Under the pan servo of a small camera turret lies a plastic deck, 4.5 mm thick. The servo stands on four round spacers, 5 mm across with a 2.7 mm bore, which would dig into it. This part goes between spacers and deck.

Requirements, in mm from the pan axis, x toward the servo's head:
- The servo's M2.5 bolts pass through at (4, ±17.3) and (-18, ±17.3).
- It is held to the deck on its own, before the servo goes on. The deck has 2.7 mm holes for M2.5 screws from below at (9, ±10) and (-27, ±12).
- A push on the head presses up to 320 N through one spacer.
- The servo's head ends at x = 13, and its body is 40.2 wide. Openings in the deck come as close as 29 mm to the x axis and stay open.
- 300 a year, indoors.

A spacer's end is a ring of only 14 mm², so 320 N would press on the plastic with 23 MPa. A flat plate of 2 mm aluminium 5052-H32 takes that ring and spreads the force over the deck.

It is 44 mm long and 42 mm wide, flush with the servo's head in front and just wider than its body, so the deck's openings stay clear by 8 mm. The corners are clipped by 8 mm; the nearest bolt hole still keeps about 2 mm of metal to the cut.

The servo's bolts get 2.7 mm clearance holes. The four deck holes are answered by M2.5 threads in the sheet itself: 2 mm holds four turns, enough to locate the plate, since the servo's own bolts carry the load. The blank is laser cut, drilled and tapped in a jig, tumbled and anodised black.

CAD program (FreeCAD, mm):

```python
"""Bottom bracket. Is screwed to the deck under the pan servo's spacers and spreads their load; the pan axis is z."""

import FreeCAD as App
import Part
from FreeCAD import Vector

M25 = 2.5
M25_CLEAR = 2.7
SERVO_HEAD = 13  # shaft to the near end
HOLE_PITCH = 22
SIDE_HOLE_X = 17.3
FIRST_HOLE_Y = 4
SIDE_HOLES = [(side * SIDE_HOLE_X, FIRST_HOLE_Y - k * HOLE_PITCH) for k in range(3) for side in (1, -1)]
PAN_BOLTS = 4  # the pair of holes next to the foot stays empty
SHEET_T = 2
BOTTOM_W, BOTTOM_CLIP = 42, 8
BOTTOM_L, BOTTOM_PAIRS = 44, ((9, 10), (-27, 12))  # the length, and two pairs of tapped holes for screws from under the deck
BOTTOM_X = SERVO_HEAD - BOTTOM_L / 2  # flush with the servo's head
DECK_SERVO_POINTS = [(y, -x) for x, y in SIDE_HOLES[:PAN_BOLTS]]
BOTTOM_POINTS = [(x, side * y) for x, y in BOTTOM_PAIRS for side in (1, -1)]

bracket = Part.makeBox(BOTTOM_L, BOTTOM_W, SHEET_T, Vector(BOTTOM_X - BOTTOM_L / 2, -BOTTOM_W / 2, 0))
corners = [e for e in bracket.Edges if e.BoundBox.ZLength > SHEET_T / 2]
bracket = bracket.makeChamfer(BOTTOM_CLIP, corners)
# MX-64 flank holes
holes = [Part.makeCylinder(M25_CLEAR / 2, SHEET_T + 2, Vector(x, y, -1)) for x, y in DECK_SERVO_POINTS]
holes += [Part.makeCylinder(M25 / 2, SHEET_T + 2, Vector(x, y, -1)) for x, y in BOTTOM_POINTS]

result = bracket.cut(holes)
Part.show(result)
```
